Top of a flat power cassette that slides into a toy. It presents two contacts and closes the tub below. 100,000 a year.

Datum: front edge and centreline.
- Tub: 21 mm wide, its front corners cut off by 1.5 mm at 45 degrees; from 25.6 mm back a flange 24.2 wide, ending at 27.6. Seats of 1.8 mm, 2.8 deep, at 3.6 and 19.6 back, 8.2 each side.
- The toy's guide runs 1.3 mm above the tub's rim.
- Two brass pads, 0.25 thick, on centres 4.2 each side: 8.6 × 5.6 from 6.4 back, then a solder tab 2.6 × 2; hole 1.4 at 13.3. Leads are soldered on before the pads are fitted, and hang into the tub.
- Springs 4 mm wide enter over the front edge and press on each pad 9.4 back with 0.8 N, by the nose of a V whose sides rise at 35 degrees. Drawing the cassette out must break contact.
- The toy's catch: a tooth 2 wide, 0.7 deep, between 4.5 and 6.8 back on the centreline.

With 1.3 mm under the guide, the lid is a 1.2 mm ABS plate. The pads lie in pockets on its underside, flush with the tub's rim, so their leads hang straight down.

Each is held by a stud of 1.3 mm through its hole. The stud is melted to a head after soldering, so no heat from the iron reaches a finished joint.

The springs reach the pads through windows that measure 4.4 × 4.6 mm at the pad. Their walls lean 20 degrees from upright, and the spring's V rides out over the upper edge. Pulling the cassette back lifts both springs onto the lid, about 0.95 mm above the pads, and the circuit is open. At the front edge a ramp 0.9 mm deep lifts each spring on the way in.

A slot on the centreline, 2.6 mm wide at the top, takes the catch's tooth with nearly 0.2 mm to spare each side at its tip.

Four six-sided pegs with three edges on 2 mm are crushed in the tub's 1.8 mm seats and close the cassette without screws.

CAD program (CadQuery, mm):

```python
"""Lid of the power cassette. The origin is the toy's: the cassette's front edge lies at x = 15.4, x runs to the back, and the tub's rim is at z = 37.6."""

from math import atan2, cos, degrees, radians, sin, tan
import cadquery as cq


def polar(centre, radius, angle):
    return (centre[0] + radius * cos(radians(angle)), centre[1] + radius * sin(radians(angle)))


def bearing(a, b):
    return degrees(atan2(b[1] - a[1], b[0] - a[0]))


PLAY = 0.2  # running fits, on the diameter
BITE = 0.2  # crush edges and ribs, on the diameter: twice a moulding's tolerance
LEAD = 0.3  # lead-in chamfers
TAIL = 41
MODULE_FRONT = 15.4
MODULE_REAR = 43
MODULE_HALF = 10.5
MODULE_HIGH = 38.8
MODULE_WALL = 1.2
LID_Z = MODULE_HIGH - MODULE_WALL
LID_RAMP = 0.9
LID_LINES = [[(34, -MODULE_HALF), (34, -4), (36.4, -1.8), (36.4, 1.8), (34, 4), (34, MODULE_HALF)], [(36.4, 0), (TAIL, 0)]]
MODULE_PINS, MODULE_PIN_D = [(x, y) for x in (19, 35) for y in (-8.2, 8.2)], 2
CONTACT_Y, PAD_X, PAD_LENGTH, PAD_WIDTH, PAD_THICK, PAD_STUD_X, STUD_D = 4.2, 21.8, 8.6, 5.6, 0.25, 28.7, 1.4
PAD_TAB, PAD_TAB_WIDTH, PAD_TOP = 2.6, 2, LID_Z + PAD_THICK
STUD_HEAD_D, STUD_HEAD = 2.5, 0.4
WINDOW_FRONT, WINDOW_REAR, WINDOW_HALF = PAD_X + 0.7, PAD_X + 5.1, 2.3
CATCH_FRONT = 19.9
CATCH_REAR = 22.2
CATCH_HALF = 1


def both_sides(points):
    """The half of an outline with y above 0, and its mirror image."""
    return [*points, *((x, -y) for x, y in reversed(points))]


def band(points, width):
    """A strip of even width along a line."""
    ways = [bearing(a, b) for a, b in zip(points, points[1:])]
    turns = [(b - a + 180) % 360 - 180 for a, b in zip(ways[:1] + ways, ways + ways[-1:])]
    edges = [[polar(p, width / 2 / cos(radians(turn / 2)), way + turn / 2 + side) for p, way, turn in zip(points, ways[:1] + ways, turns)] for side in (90, -90)]
    return edges[0] + edges[1][::-1]


def crush_peg(at, start, end, d):
    """A six-sided peg that goes in with 35 N. Three of its edges stand on the diameter d and are crushed by the round seat; the others pass free."""
    base = cq.Workplane("XY", origin=(*at, start))
    section = [polar((0, 0), (d - k % 2 * (BITE + 0.1)) / 2, 60 * k) for k in range(6)]
    lead_in = base.circle(d).extrude(end - start).faces("<Z").chamfer(d / 2 + LEAD)
    return base.polyline(section).close().extrude(end - start).intersect(lead_in)


def stud(at, root, thick):
    """A stud that hangs down through a piece of that thickness, with its end staked to a head."""
    shank = cq.Workplane("XY", origin=(*at, root)).circle((STUD_D - 0.1) / 2).extrude(-thick)
    head = cq.Workplane("XY", origin=(*at, root - thick)).circle(STUD_HEAD_D / 2).extrude(-STUD_HEAD)
    return shank.union(head)


PAD = both_sides([(PAD_LENGTH + PAD_TAB, PAD_TAB_WIDTH / 2), (PAD_LENGTH, PAD_TAB_WIDTH / 2), (PAD_LENGTH, PAD_WIDTH / 2), (0, PAD_WIDTH / 2)])  # with its solder tab

flange = MODULE_HALF + 1.6
lid = (
    cq.Workplane("XY", origin=(0, 0, LID_Z))
    .polyline(both_sides([(MODULE_REAR, flange), (TAIL, flange), (TAIL, MODULE_HALF), (MODULE_FRONT + 1.5, MODULE_HALF), (MODULE_FRONT, MODULE_HALF - 1.5)]))
    .close()
    .extrude(MODULE_WALL)
)

for y, half, depth in ((0, MODULE_HALF, LEAD), (-CONTACT_Y, WINDOW_HALF, LID_RAMP), (CONTACT_Y, WINDOW_HALF, LID_RAMP)):  # lead-in, and a ramp for each spring
    ramp = [(MODULE_FRONT, MODULE_HIGH - depth), (MODULE_FRONT + 1.6 * depth, MODULE_HIGH), (MODULE_FRONT, MODULE_HIGH)]
    lid = lid.cut(cq.Workplane("XZ", origin=(0, y, 0)).polyline(ramp).close().extrude(half, both=True))

lid = lid.cut(
    cq.Workplane("XY", origin=((CATCH_FRONT + CATCH_REAR) / 2, 0, MODULE_HIGH))
    .rect(CATCH_REAR - CATCH_FRONT, 2 * (CATCH_HALF + 0.3))
    .extrude(-MODULE_WALL, taper=10)
)

for line in LID_LINES:
    lid = lid.cut(cq.Workplane("XY", origin=(0, 0, MODULE_HIGH)).polyline(band(line, 0.5)).close().extrude(-0.2))

window_depth = MODULE_HIGH - PAD_TOP
flare = window_depth * tan(radians(20))
for y in (-CONTACT_Y, CONTACT_Y):
    pad_pocket = (
        cq.Workplane("XY", origin=(PAD_X, y, LID_Z))
        .polyline(PAD)
        .close()
        .offset2D(PLAY / 2, "intersection")
        .extrude(PAD_THICK)
    )
    window = (
        cq.Workplane("XY", origin=((WINDOW_FRONT + WINDOW_REAR) / 2, y, MODULE_HIGH))
        .rect(WINDOW_REAR - WINDOW_FRONT + 2 * flare, 2 * (WINDOW_HALF + flare))
        .extrude(-window_depth, taper=20)
    )
    lid = lid.cut(pad_pocket).cut(window).union(stud((PAD_STUD_X, y), PAD_TOP, PAD_THICK))

for at in MODULE_PINS:
    lid = lid.union(crush_peg(at, LID_Z, LID_Z - 2.5, MODULE_PIN_D))

result = lid
```
